A reconnaissance UAV carries its recovery parachute under an opening in the top of its body. This part closes the opening in flight and is thrown off with the cover of the parachute's container.

- The opening is 320 mm long and 300 mm wide, with 8.5 mm corner radii.
- Datum: the body's top line. The outer surface is straight lengthwise. It lies 2.8 mm lower at 50 mm from the centre, 7.8 at 100 and 20 at 147. The part continues it.
- The container's cover offers a bare face of 250 × 236 mm, shaped to the part's underside.
- Two webbing straps, 2 mm thick, leave over the aft edge, 100 mm either side of the centre.
- It must never jam, hot or cold; the surrounding hatch is PC-ABS.
- Suction in flight: about 100 N. Sun and rain.
- 12 a year.

The lid has to look like part of the body but let go at once, so it has no fasteners and touches nothing at its edges. I form it from the hatch's own plastic, PC-ABS, so that both grow alike in the sun. At twelve a year a vacuum-forming tool is the cheapest way to a curved sheet. The lid is painted like the body, since bare PC-ABS turns brittle in the sun.

The sheet is 2.5 mm thick and follows the body's curve. It is trimmed to 314 × 294 mm, which leaves 3 mm along each side: enough for the 2 mm straps to pass at the aft edge. Square corners would clear the opening's 8.5 mm radii by only 0.7 mm. A lid bonded 0.5 mm off both ways would touch there and could jam, so the corners are rounded to 5.5 mm; that keeps 3 mm there too.

The bond covers 59,000 mm², so 100 N of suction pulls on the glue with less than 0.002 MPa. No ribs or flanges are needed.

CAD program (FreeCAD, mm):

```python
"""Parachute lid. Bonded to the cover of the parachute's container, and thrown off with it.

x points forward and z up. The middle of the opening lies at x = 695, y = 0, and the body's top line at z = 1002.
"""

import math
import FreeCAD as App
import Part
from FreeCAD import Vector

POD_WALL, DRAFT = 2.5, 3
POD_SECTION = (230, 450, 1002, 720, 4, 5)
FIREWALL_X = -196
NOSE_JOINT = 880
HATCH_Z = 882
TURRET_X = 695
CHUTE_WINDOW, LID_GAP = (320, 300, 8.5), 3  # length, width and corner of the hatch's opening


def block(x0, x1, y0, y1, z0, z1):
    return Part.makeBox(x1 - x0, y1 - y0, z1 - z0, Vector(x0, y0, z0))


def spline(points):
    curve = Part.BSplineCurve()
    curve.interpolate(Points=points, Parameters=[float(i) for i in range(len(points))])
    return curve.toShape()


def hull_point(degrees):
    half, bottom, top, mid, full_above, full_below = POD_SECTION
    sin, cos = math.sin(math.radians(degrees)), math.cos(math.radians(degrees))
    full, high = (full_above, top - mid) if cos > 0 else (full_below, mid - bottom)
    reach = (max(sin, 0) ** full + abs(cos) ** full) ** (-1 / full)
    y = half * reach * sin
    return Vector(FIREWALL_X - 60, y, mid + (high - math.tan(math.radians(DRAFT)) * y) * reach * cos)


def surface(degrees, grow=0):
    """A point of the body's section, moved outward by grow."""
    around = hull_point(degrees + 0.01) - hull_point(degrees - 0.01)
    normal = Vector(1, 0, 0).cross(around).normalize()
    return hull_point(degrees) + normal * grow


def hull(grow=0, steps=24):
    points = [surface(180 * i / steps, grow) for i in range(-steps // 8, steps + steps // 8 + 1)]
    wire = Part.Wire([spline(points), Part.makeLine(points[-1], points[0])])
    return Part.Face(wire).extrude(Vector(NOSE_JOINT - FIREWALL_X + 120, 0, 0))


def lid_body(grow):
    half = hull(grow).common(block(TURRET_X - 200, TURRET_X + 200, 0, 400, HATCH_Z, 1100))
    return half.fuse(half.mirror(Vector(0, 0, 0), Vector(0, 1, 0))).removeSplitter()


def shell(body, wall, trim):
    """One wall of a body, within the box to which it is trimmed."""
    return body(0).common(trim).cut(body(-wall)).removeSplitter()


x, y = (size / 2 - LID_GAP for size in CHUTE_WINDOW[:2])
outline = block(TURRET_X - x, TURRET_X + x, -y, y, HATCH_Z + 20, 1100)
upright = [e for e in outline.Edges if e.BoundBox.ZLength > 1]
outline = outline.makeFillet(CHUTE_WINDOW[2] - LID_GAP, upright)  # the same gap round the corners

result = shell(lid_body, POD_WALL, outline)
Part.show(result)
```
